The holding brake of a 400 W servo motor is released by a 24 V coil in a steel cup. Please design the bobbin that carries this coil and insulates it from the cup.

Measure depths from the cup's open face. The ring-shaped well is 23.4 inside, 44 outside and 19.7 deep. Once the coil is in, epoxy fills the well to 0.2 below the face.

The winding is 2,508 turns of 0.236 copper wire, in 38 layers of 66. It needs 17.6 along the axis and 9 radially. Both wire ends leave at the open face, through a slot in the cup's outer wall, 5 wide and 9 deep. The start of the wire lies under all the layers and must reach that slot without being crushed by them.

The coil gives off 5.3 W, and the cup runs between -20 and 105 °C. We need 20,000 a year.

The winding needs 17.6 of a 19.7 deep well, so the walls must be thin. I mould the bobbin in PPS-GF40, which fills 0.8 to 0.9 walls and stands a coil hotter than its 105 °C cup.

- **Length:** 19.4. Standing on the well's floor, it ends 0.3 below the cup's face, just under the epoxy.
- **Barrel:** 25.4 outside. The bore is 23.6 at mid-length and 23.8 towards the ends, so two cores can draw out of it. It clears the pole by at least 0.1 a side.
- **Corners:** 0.45 radius inside and 1.35 outside, which keeps the wall at 0.8 to 0.9 round the bend.
- **Rims:** 43.5 across, leaving 0.25 a side for epoxy.
- **Start wire:** a radial slot through the front rim, 1.2 wide and opening to 2, takes it out beside the layers. It reaches down to the barrel, 12.7 from the axis; if it stopped 0.9 above, the first four layers would press on the wire. Its flat end lies 0.02 deeper still, so that no ridge is left at its sides. It is cut 1.35 deep from the rim's front face, because a cut of only the rim's 0.9 would leave the inside corner's radius standing 0.45 high in the wire's way.
- **Gate:** a flat 0.6 deep on the rims gives the gate's stub room. On the full diameter it would have only 0.25 before it touched the well.

CAD program (build123d, mm):

```python
"""Bobbin. z = 0 is the front rim's outer face, 0.3 below the cup's open face; z runs into the well."""

from build123d import *

GATE_ROOM = 0.6  # for the stub of a moulding's gate
POLE_D = 23.4
WELL_D = 44
BOBBIN_L = 19.4
BOBBIN_WALL = 0.9
BARREL_D = POLE_D + 2
BRAKE_COIL_D = WELL_D - 0.5


def turned(profile):
    """A solid of revolution from corners (r, z), or (r, z, fillet)."""
    with BuildPart() as part:
        with BuildSketch(Plane.XZ) as section:
            Polygon(*[p[:2] for p in profile], align=None)
            for r, z, radius in (p for p in profile if len(p) == 3):
                fillet(section.vertices().sort_by_distance((r, z))[0], radius)
        revolve(axis=Axis.Z)
    return part.part


def closed(profile, r=0):
    """The solid between an open profile and the radius r."""
    return turned([(r, profile[0][1]), *profile, (r, profile[-1][1])])


COIL_ROOM = [(WELL_D / 2, BOBBIN_WALL - 0.1), (BARREL_D / 2, BOBBIN_WALL, BOBBIN_WALL / 2),
             (BARREL_D / 2, BOBBIN_L - BOBBIN_WALL, BOBBIN_WALL / 2), (WELL_D / 2, BOBBIN_L - BOBBIN_WALL + 0.1)]

with BuildPart() as bobbin:
    mouth, edge, root = POLE_D / 2 + 0.2, 1.5 * BOBBIN_WALL, BARREL_D / 2 - 0.02  # the slot's flat root leaves no ridge on the barrel
    add(closed([(mouth, 0, edge), (mouth - 0.1, BOBBIN_L / 2), (mouth, BOBBIN_L, edge)], BRAKE_COIL_D / 2))
    add(turned(COIL_ROOM), mode=Mode.SUBTRACT)
    with BuildSketch(Plane.XY.offset(edge)):  # as deep as the inside corner's radius reaches
        Polygon((root, -0.6), (WELL_D / 2, -1), (WELL_D / 2, 1), (root, 0.6), align=None)  # leads the taped start wire out past the layers
    extrude(amount=-2 * edge, mode=Mode.SUBTRACT)
    with Locations((0, -BRAKE_COIL_D / 2)):
        Box(BARREL_D, 2 * GATE_ROOM, 2 * BOBBIN_L, mode=Mode.SUBTRACT)  # flat for the gate

result = bobbin.part
```
